A robot's wrist can be pulled off its forearm, and this part reconnects the tilt drive when the wrist is pushed back on. The datum is the front end of the forearm's shaft. That shaft has 38 external involute teeth of module 0.5, running 20 mm back from its end, and a plain nose of 17.6 mm. The wrist's shaft starts 50 mm ahead with the same teeth, again 20 mm long, followed by an 8 mm neck.

Between the two shafts, from 7 to 48 mm, turns another coupling of 15 mm diameter, which must stay free. The fitter can't see the joint and may be 5 mm off centre. Torque peaks at 3 Nm, at 3,600 rpm, and the surrounding bore is 44 mm. The forearm end must slide apart again after years in grease. 900 a year.

A blind joint needs a lead-in, so the forearm end opens in a funnel 7 mm long with a 28 mm mouth. The shaft's nose is 17.6 mm, which lets it start 5.2 mm off centre.

Behind the funnel one internal spline runs right through. A single broaching pass then cuts the teeth for both shafts in line. The bore inside the teeth is 18.1 mm and passes the 15 mm inner coupling with 1.5 mm all round.

The sleeve is 105 mm long: funnel, 20 mm of teeth, the 50 mm gap, 20 mm of teeth and the neck. It is bonded on the wrist's shaft, so it always leaves with the wrist, and slides greased on the other.

At 30 mm outside, almost 5 mm of wall remains over the teeth, far more than 3 Nm needs, and 7 mm stays free to the bore around it. I bore it from 42CrMo4 bar, broach it and harden it against wear.

CAD program (CadQuery, mm):

```python
"""A5 coupling, for the wrist's tilt drive.

z runs along the shafts toward the wrist; the datum, the front end of the forearm's shaft, lies at z = 446.
"""

import math
import cadquery as cq

SPLINE_MODULE = 0.5
SPLINE_PLAY = 0.03
SPLINE_LENGTH = 20
RUN_OUT = 8
SHAFT_D = 20
SHAFT_END = 446
QUILL_START = 496
COUPLING_D = 30
FUNNEL = 7
SLEEVE_TEETH = (-0.9, 1.25)  # in modules from the pitch circle


def polar(r, angle):
    return r * math.cos(math.radians(angle)), r * math.sin(math.radians(angle))


def half_tooth(module, teeth, r, backlash):
    """Half the angle that a 20 degree involute tooth takes up at radius r."""
    involute, pressure = lambda a: math.tan(a) - a, math.radians(20)
    base = module * teeth / 2 * math.cos(pressure)
    return math.degrees(math.pi / 2 / teeth - backlash / (module * teeth) + involute(pressure) - involute(math.acos(min(base / r, 1))))


teeth = round(SHAFT_D / SPLINE_MODULE) - 2
bore, tip = (SPLINE_MODULE * (teeth / 2 + h) for h in SLEEVE_TEETH)
start = SHAFT_END - SPLINE_LENGTH - FUNNEL
end = QUILL_START + SPLINE_LENGTH + RUN_OUT

# The sleeve, with the funnel that leads the shaft in
sleeve = (
    cq.Workplane("XZ")
    .polyline([
        (COUPLING_D / 2 - 1, start),
        (COUPLING_D / 2 - 0.5, start),
        (COUPLING_D / 2, start + 0.5),
        (COUPLING_D / 2, end),
        (bore, end),
        (bore, start + FUNNEL),
    ])
    .close()
    .revolve(360, (0, 0, 0), (0, 1, 0))
)

# The spline
flank = [(r, half_tooth(SPLINE_MODULE, teeth, r, -SPLINE_PLAY)) for r in (bore, (bore + tip) / 2, tip)]
spline = cq.Workplane("XY", origin=(0, 0, start))
for k in range(teeth):
    angle = 360 * k / teeth
    foot_1, middle_1, tip_1 = (polar(r, angle - half) for r, half in flank)
    foot_2, middle_2, tip_2 = (polar(r, angle + half) for r, half in flank)
    spline = spline.lineTo(*foot_1) if k else spline.moveTo(*foot_1)
    spline = spline.threePointArc(middle_1, tip_1).lineTo(*tip_2).threePointArc(middle_2, foot_2)
spline = spline.close().extrude(end - start)

result = sleeve.cut(spline)
```
